Two of these wheels form the ends of a free-turning cage round a 19 g quadcopter, and 200,000 are needed a year. Measured from the craft's middle plane and the cage's axis, a 1.8 mm axle rod ends at 45.6 mm and must be held and stopped there, and six cage rods, evenly spaced at 47.8 mm radius, each end in a split pin whose collar bears at 29.1 mm, with a 1.84 mm shank and barbs 2.5 mm wide that spring out 4.9 mm beyond the collar. Propellers sweep out to 37.4 mm from the middle plane at about 20 mm from the axis, the whole craft must fit a 110 mm cube, and the wheel rolls on floors and walls and meets them first in a 1 m fall, while each extra gram costs 0.4 minutes of a 5 minute flight.

The wheel takes the knocks and has to stay light, so it is an open lattice in PA6. It is domed outward by 13.8 mm, which clears the propellers by about 8 mm and lets a plain two-plate mould open along the axis without slides.

The rim is 99.2 mm across, 1.7 mm wide and 1 mm thick, swollen at each rod. Six spokes, 1.4 x 1 mm, run to the rod bosses, and a ring at 23.6 mm radius ties them together.

Each boss has a 1.8 mm bore, slightly tight on the pin so that the rod stands square, a 2.4 mm funnel to lead it in, and a flat seat for the barbs. The hub's bore is blind, so the axle bottoms in it, and three crush ribs grip the rod.

The weak spot is the fall. I estimate that the spokes pass yield from 1 m. Heavier ones would cost flight time, so drop tests must decide.

CAD program (CadQuery, mm):

```python
"""Wheel. z points outward from the rim's inner face, which lies 32.8 mm from the craft's middle plane."""

import math
import cadquery as cq

WHEEL_R = 49.6
RIM_W, RIM_T, RIM_EDGE = 1.7, 1.0, 0.3
DOME_H, DOME_R, DOME_FLAT, DOME_T = 13.8, 39, 17.8, 1.0  # flat middle, then one arc down to the rim
SPOKE_W, SPOKE_BLEND, SPOKE_EDGE = 1.4, 0.9, 0.25
INNER_RING_R = 23.6
WEB_R = 3.8
HUB_D, HUB_L = 3.5, 5.2
HUB_DEPTH = HUB_L - DOME_T
RODS = 6
ROD_R = 47.8
RIM_PAD = [(48.4, 6.5), (46.5, 12), (46.0, 5.0), (45.4, 3.9)]  # half of the rim's swelling at each rod: radial, tangential
BOSS_D, BOSS_L, BOSS_BORE = 3.3, 3.7, 1.8
FUNNEL_D, FUNNEL_L = 2.4, 0.6  # leads each pin's tip into its boss
AXLE_D = 1.8
HUB_RIBS = (3, 0.3, 0.09, 0.1)
LEAD_IN = 0.3
DRAFT = 1
BARB_D = 2.5
BARB_L = 1.4


def turned(points):
    """The solid of revolution about z of an outline of (radius, z)."""
    return cq.Workplane("XZ").polyline(points).close().revolve(360, (0, 0, 0), (0, 1, 0))


def at_rods(body, radius):
    """A copy of the body for each rod, moved out by radius."""
    return cq.Workplane().polarArray(radius, 0, 360, RODS).eachpoint(lambda loc: body.val().moved(loc))


def cone_radius(d, length):
    """The radius at the far end of a drafted post."""
    return d / 2 + length * math.tan(math.radians(DRAFT))


def ribbed_bore(d, ribs, z, depth):
    """A push fit on a shaft of diameter d, from height z up: the ribs crush, and the wall round them is strained by about 1 %."""
    count, radius, press, relief = ribs
    plane = cq.Workplane(origin=(0, 0, z))
    rib = plane.polarArray((d - press) / 2 + radius, 180 / count, 360, count).circle(radius).extrude(depth)
    return plane.circle((d + relief) / 2).extrude(depth).cut(rib)


def bore_mouth(d, z, way):
    """The lead-in of such a bore, which runs from z up (way 1) or down (way -1)."""
    return turned([(0, z), (d / 2 + 0.15, z), (d / 2 - 0.15, z + 2 * way * LEAD_IN), (0, z + 2 * way * LEAD_IN)])


def dome(inset):
    """All that lies under the wheel's dome, inset from its outer face."""
    radius, centre = DOME_R - inset, DOME_H - DOME_R
    foot = DOME_FLAT + math.sqrt(radius ** 2 - centre ** 2)
    return (
        cq.Workplane("YZ")
        .moveTo(foot, 0)
        .lineTo(0, 0)
        .lineTo(0, DOME_H - inset)
        .lineTo(DOME_FLAT, DOME_H - inset)
        .tangentArcPoint((foot, 0), relative=False)
        .close()
        .revolve(360, (0, 0, 0), (0, 1, 0))
    )


def wheel_rim():
    """A flat ring, swollen at each rod."""
    ring = (
        cq.Workplane()
        .circle(WHEEL_R)
        .circle(WHEEL_R - RIM_W)
        .extrude(RIM_T)
        .edges("%CIRCLE")
        .edges(cq.selectors.RadiusNthSelector(-1))
        .fillet(RIM_EDGE)
    )
    pad = cq.Workplane().polyline(RIM_PAD + [(r, -t) for r, t in reversed(RIM_PAD)]).close().extrude(RIM_T)
    return ring.union(at_rods(pad, 0))


# spokes, inner ring and the web at the hub
lattice_h = DOME_H + 1
lattice = (
    cq.Workplane()
    .circle(INNER_RING_R + SPOKE_W / 2)
    .circle(INNER_RING_R - SPOKE_W / 2)
    .extrude(lattice_h)
    .union(cq.Workplane().circle(WEB_R).extrude(lattice_h))
)
spoke_pair = cq.Workplane().box(2 * WHEEL_R, SPOKE_W, lattice_h, centered=(True, True, False))
for i in range(RODS // 2):
    lattice = lattice.union(spoke_pair.rotate((0, 0, 0), (0, 0, 1), i * 360 / RODS))
lattice = (
    lattice.edges("|Z")
    .filter(lambda e: math.hypot(e.Center().x, e.Center().y) < INNER_RING_R + SPOKE_W)
    .fillet(SPOKE_BLEND)
)

wheel = lattice.intersect(dome(0)).cut(dome(DOME_T))
# the spokes' straight edges on both flats; the rounding runs on round each opening inside the inner ring
wheel = wheel.faces("|Z").faces(">Z or >Z[-2]").edges("%LINE").fillet(SPOKE_EDGE)

wheel = wheel.union(wheel_rim())

# rod bosses, with a flat seat for the barb
boss = turned([(0, -BOSS_L), (BOSS_D / 2, -BOSS_L), (cone_radius(BOSS_D, BOSS_L), RIM_T / 2), (0, RIM_T / 2)])
boss_bore = turned([(0, -BOSS_L), (FUNNEL_D / 2, -BOSS_L), (BOSS_BORE / 2, FUNNEL_L - BOSS_L), (BOSS_BORE / 2, RIM_T),
                    (BARB_D / 2 + 0.1, RIM_T), (BARB_D / 2 + 0.1, RIM_T + BARB_L), (0, RIM_T + BARB_L)])
wheel = wheel.union(at_rods(boss, ROD_R)).cut(at_rods(boss_bore, ROD_R))

mouth = DOME_H - HUB_L  # hub with a blind bore, which holds the axle captive
hub = turned([(0, mouth), (HUB_D / 2, mouth), (cone_radius(HUB_D, HUB_DEPTH), DOME_H - DOME_T), (0, DOME_H - DOME_T)])
wheel = (
    wheel.union(hub)
    .cut(ribbed_bore(AXLE_D, HUB_RIBS, mouth, HUB_DEPTH))
    .cut(bore_mouth(AXLE_D, mouth, 1))
)

result = wheel
```
